This is the main half of one pole's insulating case in a 690 V fuse disconnector. Datum: x from the pole's middle, y forward from the rail's lips, z up; the rail's middle is at z 73.9.

- Hangs on a 35 x 7.5 rail. Poles repeat every 35 mm.
- Rail latch, in two poles of three: 20.2 mm wide, slides 3.5 mm down to free the rail. Its runners, 24.4 mm across, lie at y −2.4 to −0.2, z 11 to 51; its spring stands on this half at x 3, y −1.25, z 22.2.
- Passes a 46 mm window centred on the rail, sheet at y 45 to 50.
- Fuse carrier: 4.05 mm stubs at y 41.5, z 55.9. It swings 55° forward between two stops, and a sprung nose, 8 mm wide and reaching 37.6 mm from the pivot, holds it at each.
- Clamp cages, 25 wide and 13 long, at z 16.5 and 112. Cables up to 9.2 mm enter from the ends at y 5.6 to 15.8 and pull with 236 N.
- Screw heads, 12 mm, end at y 36; a 4 mm key reaches them from the front.
- Contacts of 1.6 strip, floors centred at y 28.0, z 28.5 (jaws 25° back from up) and y 30.0, z 89.6 (25° down from forward).
- A second half closes it from −x; 10 mm creepage through the joint.
- Four 3 mm tubular rivets, grip 28.2, hold the halves together at y 7.4, z 27.6; y 8, z 98; y 37.6, z 100; and y 37.6, z 26.7.
- Two 3 x 16 mm pins, half their length in the +x face, join it to the next pole at y 7.4, z 33.6 and y 13, z 85.
- 150,000 a year.

The case must insulate, resist flame and locate many pieces without fasteners, so I mould it in PA6-GF30 V0. Drawing it along x turns the rail recess, hook and all the inner ribs into plain profiles with 0.5° of draft. Slides make the end openings and key holes.

The seam lies at x −7, the edge of the 14 mm wide cable mouths, which puts both mouths wholly in this half. Beyond the seam the outer walls run on for 8.55 mm, 1.3 mm thick and drafted to 1.15 mm at the end, to go under the other half's skirt; with the 0.9 mm step at the seam, the path through the lap is 0.9 + 8.55 + 1.15 = 10.6 mm, over the 10 mm asked. The back has less lap, and there the distance to live metal inside makes up the rest. Beside the latch the lap is 5.3 mm long, which gives 0.9 + 5.3 + 1.15 = 7.4 mm; the lower cage stands 4.3 mm off, so 11.7 mm in all. At the rail and behind the upper cage this half's wall runs out to the −x face, and only the other half's 1.8 mm side wall closes on it; the upper cage, the nearest live metal, stands 8.7 mm off, so 10.5 mm in all.

The side wall is 1.8 mm, the outer walls 2.6 mm beside it, thinning with the draft to 2.2 mm at the seam, and most ribs 1.6 mm at the root. The recess is 35.5 mm for the 35 mm rail, and the pivot hole 4.25 mm for the stub. Ribs at both ends of each cage take the cable's pull. Two more over each screw, 9.4 mm apart, keep its 12 mm head from backing out. The key holes are 6 mm, too small for a finger.

The part in build123d (millimetres):

```python
"""Shell."""

from math import copysign, cos, radians, sin, sqrt, tan
from build123d import *

def turned(point, angle, origin=(0, 0)):
    """A point of a side profile, turned about the origin of its own frame and set down at origin."""
    c, s = cos(radians(angle)), sin(radians(angle))
    return origin[0] + c * point[0] - s * point[1], origin[1] + s * point[0] + c * point[1]


PITCH = 35
SIDE = PITCH / 2
BACK, BOTTOM, TOP = -5, 4, 124.5
BEVEL_DEPTH, BEVEL_HEIGHT = 6, 3.5
COLLAR_HEIGHT, COLLAR_FOOT, COLLAR_TOP = 2.2, 18.4, 15.8
COLLAR_FRONT = 20.5
SEAM, SEAM_GAP = -7, 0.15  # between shell and cover
SEAM_TOP, SEAM_SLANT, SEAM_HOOK = 119.2, 0.8, 95
PARTING = 12.5  # of the moulds, at the inner faces of the hooks
LAND, LAND_STEP = 0.1, 74
WALL, RIB = 2.6, 1.6
SKIRT, LAP_PLAY = 1.05, 0.05  # the shell's wall runs on under the cover's skirt: 10 of creepage through the seam
DRAFT, CORNER = 0.5, 2.6
INSIDE = SIDE - 1.8  # inner face of a side wall
VENT, VENT_LENGTH, VENT_Y = 2, 22, (26, 30, 34, 38)
RAIL_Z = 73.9
RAIL = 35
RECESS, RECESS_BEVEL = 35.5, 1.3
RECESS_HIGH = RAIL_Z + RAIL / 2
RECESS_LOW = RECESS_HIGH - RECESS
LIP_SLOT, HOOK_REACH = 1.3, 3
CHANNEL, CHANNEL_STEP_Z, CHANNEL_DEEP = 10.4, 37.3, 1
GUIDE_BEVEL, GUIDE_ROUND = 4.1, 3
GUIDE_WALL, GROOVE_Y, GROOVE_Z = 1.9, -2.6, (7, 52)
SEAT_RIB_X, SEAT_RIB_Y, SEAT_RIB_Z = -1, -1.8, (19.8, 22.2)
END_RIB_X, END_RIB_Y, END_RIB_Z = -3, -0.8, (4.8, 6.3)
SHOULDER, NOSE_FRONT, HOOD_FRONT, HANDLE_FRONT = 44, 60, 71, 75
NOSE_HEIGHT = 45
NOSE_LOW, NOSE_HIGH = RAIL_Z - NOSE_HEIGHT / 2, RAIL_Z + NOSE_HEIGHT / 2
SILL, HOOD_EDGE, HOOD_RAMP = NOSE_LOW - 5, 82.6, 24  # the ramp under the hood's edge pushes a proud link home
PIVOT, LEAN, SWING = (41.5, NOSE_LOW + 4.5), 25, 55
HOOD_R = NOSE_HIGH - PIVOT[1]
PIVOT_HOLE = 4.25
AXIS_Y = -9.2
SLEEVE_D = 26.4
SLEEVE_BACK = AXIS_Y - SLEEVE_D / 2
DETENT_ANGLE = 254
DETENT_WIDTH = 8
CATCH_R, CATCH_LEAD = 37.6, 2.8  # the ribs that the detent drops behind
COPPER, COPPER_BEND, STRIP_PLAY, TAIL_WIDTH = 1.6, 1.6, 0.15, 18
CAGE = 2
CAGE_INSIDE = 21
CAGE_LENGTH = 13
CAGE_OPENING = 10.2
CAGE_PLAY = 0.3
CAGE_BACK, CAGE_RIB, CAGE_RIB_Y = CHANNEL_DEEP + WALL, 2, (13.5, 18)
TAIL_BACK = CAGE_BACK + CAGE + CAGE_OPENING
TAIL_Y, TAIL_FRONT = TAIL_BACK + COPPER / 2, TAIL_BACK + COPPER
SCREW_LENGTH = 16
HEAD_D = 12
HEAD_HEIGHT = 2.6
ACCESS_D, WELL, WELL_Y = 6, 9.4, TAIL_FRONT + SCREW_LENGTH + HEAD_HEIGHT + CAGE_PLAY  # the heads lie 8 under the shoulder
MOUTH_DEPTH, FUNNEL = 6, 3.8
TERMINAL_Z = (BOTTOM + MOUTH_DEPTH + CAGE_LENGTH / 2, TOP - MOUTH_DEPTH - CAGE_LENGTH / 2)
CAGE_END, OUTWARD = CAGE_LENGTH / 2 + CAGE_PLAY, (-1, 1)
RIB_OFF = (RIB + STRIP_PLAY) / 2  # from a strip to the middle of the rib that holds it
JAW_WIDTH = 13
JAW_LENGTHS = (15.7, 20)
TOE, NECK = 10, 8
BAND = 0.8
BAND_WIDTH = 10
TILTS = (25, -90 - LEAN)
GRIPS = ((AXIS_Y - 3.5, -20.4), (AXIS_Y + 4.5, 25.7))  # where the flares begin, in the carrier: well past the link's axis
CLIPS = [(tilt, turned((0, -length), tilt, turned(grip, -LEAN, PIVOT))) for tilt, length, grip in zip(TILTS, JAW_LENGTHS, GRIPS)]
KNEES = [turned((-NECK - (COPPER_BEND + COPPER / 2) * tan(radians(abs(tilt) / 2)), -COPPER / 2), tilt, at) for tilt, at in CLIPS]
RIVETS = [(7.4, 27.6), (8, 98), (37.6, 100), (37.6, 26.7)]
RIVET_GRIP = 28.2
RIVET_HOLE, COUNTERBORE, RIVET_SEAT = 3.1, 5.6, RIVET_GRIP / 2
BOSS_D = 7.6
SOCKET_D = 5.3
SPIGOT_LENGTH = 7.5
PIN_D = 3
PIN_HOLE = 2.97
PIN_LENGTH = 16
PIN_PLAY = 0.3
PIN_FLOOR = SIDE - PIN_LENGTH / 2 - PIN_PLAY
JOINS = [(7.4, 33.6), (13, 85)]
CAGE_X = (CAGE_INSIDE + CAGE) / 2


def outline(*points):
    with BuildSketch() as sketch:
        with BuildLine():
            Polyline(*points, close=True)
        make_face()
    return sketch.sketch


def patch(ys, zs):
    return outline((ys[0], zs[0]), (ys[1], zs[0]), (ys[1], zs[1]), (ys[0], zs[1]))


def disc(at, d):
    with BuildSketch() as sketch:
        with Locations(at):
            Circle(d / 2)
    return sketch.sketch


def rib(start, end, width=RIB):
    with BuildSketch() as sketch:
        SlotCenterPoint((Vector(start) + Vector(end)) / 2, end, width)
    return sketch.sketch


def drafted(profile, start, *ends, angle=DRAFT):
    """A side profile drawn along x from start to each end, narrowing as it goes."""
    plane, prisms = Plane.YZ.offset(start), []
    for end in ends:
        with BuildPart() as prism:
            extrude(plane * profile, end - start, dir=(1, 0, 0))
            draft(prism.faces().sort_by(Axis.X)[1:-1], plane, angle * copysign(1, end - start))
        prisms.append(prism.part)
    return prisms


def hollow(profile, start, *ends):
    """The same, widening: the room that a core leaves."""
    return drafted(profile, start, *ends, angle=-DRAFT)


def case_profile():
    hood = [(y, PIVOT[1] + sqrt(HOOD_R**2 - (y - PIVOT[0])**2)) for y in (HOOD_FRONT - 6, NOSE_FRONT, SHOULDER)]
    with BuildSketch() as profile:
        with BuildLine():
            ThreePointArc(*hood)
            Polyline(hood[-1], (SHOULDER, TOP), (BACK + BEVEL_DEPTH, TOP), (BACK, TOP - BEVEL_HEIGHT), (BACK, RECESS_HIGH),
                     (0, RECESS_HIGH), (0, CHANNEL_STEP_Z), (CHANNEL_DEEP, CHANNEL_STEP_Z), (CHANNEL_DEEP, BOTTOM),
                     (SHOULDER, BOTTOM), (SHOULDER, NOSE_LOW), (NOSE_FRONT - 4, NOSE_LOW), (NOSE_FRONT, NOSE_LOW + 6),
                     (NOSE_FRONT, RAIL_Z - 4), (HOOD_FRONT, HOOD_EDGE - 2), (HOOD_FRONT, HOOD_EDGE + 2), hood[0])
        make_face()
        fillet([v for v in profile.vertices() if v.X > SHOULDER - 1 and not SILL < v.Y < NOSE_HIGH + 1], CORNER)
    return profile.sketch


def case_room(wall):
    """The inside of a case half, with the opening for the carrier; the hood's end is the stop when shut."""
    sill, edge = (SHOULDER - 1, SILL), (HOOD_FRONT, HOOD_EDGE)
    with BuildSketch() as room:
        add(case_profile())
        offset(amount=-wall, kind=Kind.INTERSECTION)
        add(outline(turned((0, -6), -LEAN, sill), sill, (HANDLE_FRONT, SILL), turned((2, 0), -HOOD_RAMP, edge),
                    turned((-8, 0), -HOOD_RAMP, edge), (SHOULDER - 4, PIVOT[1])))
    return room.sketch


def lap_zone():
    """What the shell keeps of its walls under the cover's skirt."""
    with BuildSketch() as lap:
        add(case_room(SKIRT + LAP_PLAY))
        add(outline((SHOULDER - 5, SILL - 3), (HANDLE_FRONT, SILL - 3), (HANDLE_FRONT, NOSE_HIGH + 4), PIVOT), mode=Mode.SUBTRACT)
    return drafted(lap.sketch, SEAM, SEAM_GAP - INSIDE)


def back_wall_zone(gap):
    """What the shell keeps of the back beyond the seam: the cover's corner, hook and guide are let into it."""
    hook, guide, edge = SEAM_GAP - PARTING, SEAM_GAP - CHANNEL, -SIDE - 1
    with BuildPart() as zone:
        with BuildSketch(Plane.XZ.offset(1 - BACK)):
            add(outline((SEAM, SEAM_TOP), (edge, SEAM_TOP - SEAM_SLANT), (edge, SEAM_HOOK + 0.1), (hook, SEAM_HOOK),
                        (hook, RECESS_HIGH - 0.4), (edge, RECESS_HIGH - 0.5), (edge, RECESS_LOW + 0.5), (guide, RECESS_LOW + 0.4),
                        (guide, 0), (SEAM, 0)))
            if gap:
                offset(amount=gap, kind=Kind.INTERSECTION)
        extrude(amount=1 - BACK + CHANNEL_DEEP + WALL - 0.5 + gap, dir=(0, 1, 0))
    return zone.part


def case_half(side, wall, rim):
    """The tray that shell (side 1) and cover (side -1) start from."""
    parting, outside = side * PARTING, side * SIDE
    collar_back = BACK + BEVEL_DEPTH * (1 + COLLAR_HEIGHT / BEVEL_HEIGHT)
    with BuildPart() as half:
        add(drafted(case_profile(), parting, outside, rim))
        with BuildSketch(Plane.XY.offset(TOP - 0.3)):  # collar round the upper cable mouth
            add(patch((-COLLAR_FOOT / 2, COLLAR_FOOT / 2), (BACK + BEVEL_DEPTH, COLLAR_FRONT + 1)))
        with BuildSketch(Plane.XY.offset(TOP + COLLAR_HEIGHT)):
            add(patch((-COLLAR_TOP / 2, COLLAR_TOP / 2), (collar_back, COLLAR_FRONT)))
        loft(ruled=True)
        with BuildSketch(mode=Mode.PRIVATE) as guide:  # latch guide, grooved inside and cored outside
            add(outline((BACK, BOTTOM), (GUIDE_WALL, BOTTOM), (GUIDE_WALL, RECESS_LOW), (-LIP_SLOT, RECESS_LOW), (BACK, RECESS_LOW - GUIDE_BEVEL)))
            fillet(guide.vertices().sort_by_distance((BACK, BOTTOM))[0], GUIDE_ROUND)
        add(drafted(guide.sketch, parting, outside, side * CHANNEL))
        add(hollow(patch((GROOVE_Y, -LAND), GROOVE_Z), parting, side * CHANNEL), mode=Mode.SUBTRACT)
        add(hollow(patch((BACK + GUIDE_WALL, 0), GROOVE_Z), side * (PARTING + GUIDE_WALL), outside), mode=Mode.SUBTRACT)
        add(hollow(case_room(wall), side * INSIDE, rim), mode=Mode.SUBTRACT)
        add(hollow(disc(PIVOT, PIVOT_HOLE), side * INSIDE, outside), mode=Mode.SUBTRACT)
    return half.part


def fittings(side):
    """What both halves carry: the rail hook, bosses, and low ribs that guide cages and contacts."""
    wall, strip_edge = side * INSIDE, side * (TAIL_WIDTH / 2 + STRIP_PLAY)
    tip = RECESS_HIGH - HOOK_REACH
    parts = drafted(outline((BACK, tip), (-LIP_SLOT - 0.6, tip), (-LIP_SLOT, tip + 1), (-LIP_SLOT, RECESS_HIGH + 1),
                            (BACK, RECESS_HIGH + 1)), side * PARTING, side * SIDE)
    for at in RIVETS:
        parts += drafted(disc(at, BOSS_D), wall, SEAM)
    for at in JOINS:
        parts += drafted(disc(at, PIN_D + 2 * RIB + 0.2), wall, side * (PIN_FLOOR - RIB))
    for z, out, clip in zip(TERMINAL_Z, OUTWARD, CLIPS):
        inner, outer = z - out * (CAGE_END + 2.6), z + out * (CAGE_LENGTH / 2 + MOUTH_DEPTH - WALL + side * CAGE_PLAY)
        for y in CAGE_RIB_Y:  # upright, so that air rises beside the cage; their raised ends hold it against the cable's pull
            ys = (y - CAGE_RIB / 2, y + CAGE_RIB / 2)
            parts += drafted(patch(ys, (inner, outer)), wall, side * (CAGE_X + CAGE / 2 + CAGE_PLAY))
            for zs in ((inner, z - out * CAGE_END), (z + out * CAGE_END, outer)):
                parts += drafted(patch(ys, zs), wall, strip_edge)
        parts += drafted(rib(turned((TOE - 1, 0.5), *clip), turned((TOE - 1, -COPPER - 0.5), *clip)), wall, strip_edge)
    return parts


def end_openings(out):
    """The funnel for the cable and the vents, in the bottom (out -1) or the top (1)."""
    face, start = (BOTTOM, TERMINAL_Z[0] - CAGE_END) if out < 0 else (TOP, TERMINAL_Z[1] + CAGE_END)
    rim, inner_face = face + out * (COLLAR_HEIGHT + 1), Plane.XY.offset(face - out * WALL)
    with BuildPart() as openings:
        with BuildSketch(inner_face):
            with Locations([(0, y) for y in VENT_Y]):
                Rectangle(VENT_LENGTH, VENT)
        extrude(amount=abs(rim - face) + WALL, dir=(0, 0, out), taper=-2 * DRAFT)
        for z, wider, funnel in ((start, 0, 0), (rim, 0.1, FUNNEL)):
            with BuildSketch(Plane.XY.offset(z)):
                add(patch((SEAM - wider, wider - SEAM), (TAIL_BACK - CAGE_OPENING - wider, TAIL_BACK + funnel)))
        loft(ruled=True)
    return openings.part


def side_holes(side):
    """Rivet holes with their counterbores, and blind holes for the joining pins."""
    holes = []
    for at in RIVETS:
        holes += hollow(disc(at, RIVET_HOLE), side * PARTING, SIDE, -SIDE)
        holes += hollow(disc(at, COUNTERBORE), side * RIVET_SEAT, side * SIDE)
    return holes + [pin_hole(at, side) for at in JOINS]


def pin_hole(at, side):
    return extrude(Plane.YZ.offset(side * PIN_FLOOR) * disc(at, PIN_HOLE), PIN_LENGTH, dir=(side, 0, 0), mode=Mode.PRIVATE)


def toe_slot(clip, *ends):
    """Middle lines of the ribs before and behind a contact's toe."""
    starts = (JAW_WIDTH / 2 + 1, RIB_OFF), (BAND_WIDTH / 2 + 1, -COPPER - RIB_OFF)
    return [(turned(start, *clip), turned((end, start[1]), *clip)) for start, end in zip(starts, ends)]


def band_post(clip):
    return turned((0, -COPPER - BAND - RIB_OFF), *clip)


def shell_ribs():
    """Middle lines of the tall ribs that hold the contacts, stop the upper cage and stop the carrier."""
    beside, (lower, upper) = COPPER / 2 + RIB_OFF, [z for _, z in KNEES]
    ribs = toe_slot(CLIPS[0], 15.5) + toe_slot(CLIPS[1], 14.2, 16.4)
    ribs += [(band_post(CLIPS[0]), RIVETS[3]), (band_post(CLIPS[1]), (1, RECESS_HIGH + 1.2))]  # behind the clip springs
    ribs += [((TAIL_Y - 3.5, lower - 0.3), (TAIL_Y + 2, lower + beside + 0.2)),  # on the tails
             (RIVETS[1], (TAIL_Y + 5, upper - beside)), (RIVETS[1], (BACK + 1.2, RIVETS[1][1])),
             ((RIVETS[2][0], upper + beside), (TAIL_Y + 2.5, upper + beside))]
    ribs += [((BACK + 1.2, z), (CAGE_BACK - RIB / 2, z)) for z in (TERMINAL_Z[1] - 2.5, TERMINAL_Z[1] + 3)]
    stop = [turned((SLEEVE_BACK - RIB / 2 + 0.1, z), -LEAN - SWING, PIVOT) for z in (-36.5, -12.8, -25)]
    return ribs + [stop[:2], (stop[2], (JOINS[1][0], RECESS_HIGH + 0.5))]  # stop when open, and its strut


with BuildPart() as shell:
    add(case_half(1, WALL, -SIDE))
    beyond_seam = extrude(Plane.YZ.offset(SEAM) * patch((BACK - 1, HANDLE_FRONT), (0, TOP + 5)), SIDE, dir=(-1, 0, 0), mode=Mode.PRIVATE)
    add(beyond_seam - back_wall_zone(0) - lap_zone(), mode=Mode.SUBTRACT)
    add(fittings(1))
    bevel = outline((BACK - RECESS_BEVEL, RECESS_HIGH - RECESS_BEVEL), (BACK + 2 * RECESS_BEVEL, RECESS_HIGH - RECESS_BEVEL),
                    (BACK - RECESS_BEVEL, RECESS_HIGH + 2 * RECESS_BEVEL))
    add(hollow(bevel, PARTING, -SIDE), mode=Mode.SUBTRACT)  # between the hooks
    add(drafted(patch((-LAND, 1), (RECESS_LOW - 1, RECESS_HIGH + 1)), PARTING, SIDE))  # stepped land for the rail
    add(drafted(patch((-LAND, 1), (RECESS_LOW - 1, LAND_STEP)), PARTING, CHANNEL))
    for x, y, zs in ((SEAT_RIB_X, SEAT_RIB_Y, SEAT_RIB_Z), (END_RIB_X, END_RIB_Y, END_RIB_Z)):
        add(drafted(patch((y, CHANNEL_DEEP + 1), zs), PARTING, x))
    for line in shell_ribs():
        add(drafted(rib(*line), INSIDE, -DETENT_WIDTH / 2))
    for (_, z), ys, below in ((RIVETS[0], (WALL, RIVETS[0][0]), 3.5), (RIVETS[2], (WELL_Y, SHOULDER - 1), 2.5),
                              (RIVETS[3], (WELL_Y, SHOULDER - 1), 4.5)):  # webs from bosses to walls
        add(drafted(patch(ys, (z - below, z + 2.5)), INSIDE, SEAM))
    for angle in (DETENT_ANGLE - CATCH_LEAD, DETENT_ANGLE - SWING + CATCH_LEAD):  # catches, shut and open
        y, z = turned((CATCH_R, 0), angle - LEAN, PIVOT)
        add(drafted(rib((y, z), (WALL, z)), INSIDE, -DETENT_WIDTH / 2))
    for z, out, back in zip(TERMINAL_Z, OUTWARD, (CHANNEL_DEEP, BACK)):
        stop, mouth, end = z - out * (CAGE_END + RIB / 2), z + out * CAGE_END, z + out * (CAGE_END + MOUTH_DEPTH - 1.8)
        add(drafted(rib((back + 1.2, stop), (TAIL_BACK - RIB_OFF, stop)), INSIDE, SEAM))  # stop for the cable
        add(drafted(patch((CAGE_BACK - 0.5, CAGE_BACK + CAGE), (mouth, end)), INSIDE, -TAIL_WIDTH / 2))  # the funnel's walls
        add(drafted(outline((TAIL_BACK, mouth), (TAIL_FRONT, mouth), (TAIL_FRONT + FUNNEL / 2, end), (TAIL_BACK + 1, end)), INSIDE, -TAIL_WIDTH / 2))
        for way in (1, -1):  # the screw's well, whose ends keep the head down
            add(drafted(patch((WELL_Y, SHOULDER - 1), (z + way * WELL / 2, z + way * (WELL / 2 + RIB))), INSIDE, -HEAD_D / 2))
        add(end_openings(out), mode=Mode.SUBTRACT)
    with BuildSketch(Plane.XZ.offset(-SHOULDER)):  # holes for the key
        with Locations([(0, z) for z in TERMINAL_Z]):
            Circle(ACCESS_D / 2)
    extrude(amount=WALL, mode=Mode.SUBTRACT)
    add(side_holes(1), mode=Mode.SUBTRACT)
    for at in RIVETS:  # sockets for the cover's spigots
        add(hollow(disc(at, SOCKET_D), SEAM + SPIGOT_LENGTH + 0.3, SEAM), mode=Mode.SUBTRACT)

result = shell.part
```
